Cabinet roofs have a cable port that many customers never use. It needs a cover that is pushed in by hand from above and stays put. One per cabinet, 20,000 a year.

- The port is a cut-out of 175 x 58 with corners of radius 8, in steel sheet 1.2 thick, powder coated 0.08 on each face.
- It must hide the cut edge all round and keep dropped screws out.
- It has to hold against a tug or a cable dragged across it, yet come out again when it is pressed free from below.
- Warm exhaust air and electronics beneath: the material should not feed a flame.

A snap fit suits a part that is pushed in by hand. I mould it in PC-ABS of V0 grade.

The top is a plate of 182 x 65, 1.5 thick, which covers the cut edge by 3.6 all round. A skirt of 174.2 x 57.2 drops 7 into the port with 0.4 of play a side.

In the middle of each long side of the skirt is a barb, 40 long. Its catch lies 1.6 under the top plate: 1.2 of sheet, two coats of 0.08 and a little play. It reaches 0.7 past the port's edge and slopes below, to ride in.

A closed box would be too stiff for the barbs to give way. So a slit 100 long and 1.5 wide runs through the top beside each long wall, which can then bend inward, also when fingers press it from below. Few screws would fall through 1.5.

The tool parts under the rim, and two slides form the barbs.

The model, in CadQuery:

```python
"""Small cap."""

import cadquery as cq

THIN = 1.2
SHEET = 1.5
ROOT_R = 0.4
PORT = (171, 54)
PORT_R = 6
PORT_WALL = 1.6
PORT_PLAY = 0.4  # round a liner's skirt and over its barbs


def roots(size, grow):
    """Edges at height 0 where a wall stands on a floor, within the port's plan grown by grow."""
    x, y = size[0] / 2 + grow, size[1] / 2 + grow
    return cq.selectors.BoxSelector((-x, -y, -0.1), (x, y, 0.1), boundingbox=True)


def port_plan(size, grow):
    return cq.Sketch().rect(size[0] + 2 * grow, size[1] + 2 * grow).vertices().fillet(PORT_R + grow)


BARB_L, SKIRT_H = 40, 7
size = PORT

y, catch = size[1] / 2 + PORT_WALL, -THIN - PORT_PLAY

liner = (
    cq.Workplane("XY")
    .placeSketch(port_plan(size, PORT_WALL + 4))
    .extrude(SHEET)
    .faces(">Z")
    .edges()
    .chamfer(0.5)
)
skirt = cq.Workplane("XY").placeSketch(port_plan(size, PORT_WALL)).extrude(-SKIRT_H, taper=1)
liner = liner.union(skirt).edges(roots(size, PORT_WALL + 1)).fillet(ROOT_R)

opening = cq.Workplane("XY").placeSketch(port_plan(size, 0)).extrude(-SKIRT_H, taper=-1)
liner = liner.cut(opening).edges(roots(size, 0.5)).fillet(PORT_WALL / 2)

# slits let the barbs give way
slit_y = (size[1] - SHEET) / 2
slits = (
    cq.Workplane("XY")
    .pushPoints([(0, -slit_y), (0, slit_y)])
    .slot2D(2.5 * BARB_L, SHEET)
    .extrude(SHEET, both=True)
)
liner = liner.cut(slits)

barb = (
    cq.Workplane("YZ")
    .polyline([(y - 0.5, catch), (y - 0.5, 0.5 - SKIRT_H), (y + 1.1, catch - 0.8), (y + 1.1, catch)])
    .close()
    .extrude(BARB_L / 2, both=True)
)
liner = liner.union(barb).union(barb.mirror("XZ"))

result = liner
```
